Keep a flexible ball bearing from sliding backward off its oval cam.

- The cam ends behind the bearing in a round spigot, 16.04 mm h6 and 1.5 mm long.
- The bearing's inner ring is 0.7 mm thick. The cam bends it, so its bore lies at a radius of 10.8 mm at the two lobes and 10.2 mm between them.
- The bearing's outer ring moves against the inner one; its inside never comes nearer the axis than 13 mm. It must stay free.
- A seal's face lies 2.5 mm behind the bearing.
- Thrust is about 25 N, at 1,000 rpm in grease. The part is fitted once and not taken off again.
- Production is 2,000 a year.

With 2.5 mm to the seal there is little room for a nut or screw heads, and the joint is never opened. A pressed ring is enough. It is turned and reamed from C45 tube, parted off and tumbled.

The bore is 16 mm, nominally 0.04 mm tight on the spigot. The ring is 1.5 mm thick, so it uses the spigot's whole length and leaves 1 mm to the seal.

The outside diameter has to suit both ends of the oval. At 22.4 mm the ring's edge lies at a radius of 11.2 mm. It covers 0.4 mm of the inner ring at the lobes, where that ring stands out furthest, and stays 1.8 mm clear of the outer ring where that comes nearest. One edge of the bore has a 0.2 mm chamfer, which goes on first and leads the ring onto the spigot.

CAD program (FreeCAD, mm):

```python
"""Wave retainer."""

import FreeCAD as App
import Part
from FreeCAD import Vector

BREAK = 0.2
CAM_SHOULDER_D = 22.4
RETAINER_BORE = 16
RETAINER_L = 1.5


def make_ring(outside, bore, length):
    ring = Part.makeCylinder(outside / 2, length)
    hole = Part.makeCylinder(bore / 2, length + 2, Vector(0, 0, -1))
    return ring.cut(hole)


ring = make_ring(CAM_SHOULDER_D, RETAINER_BORE, RETAINER_L)
top_edges = [e for e in ring.Edges if abs(e.CenterOfMass.z - RETAINER_L) < 1e-4]
bore_edge = min(top_edges, key=lambda e: e.Length)
ring = ring.makeChamfer(BREAK, [bore_edge])

result = ring
Part.show(result)
```
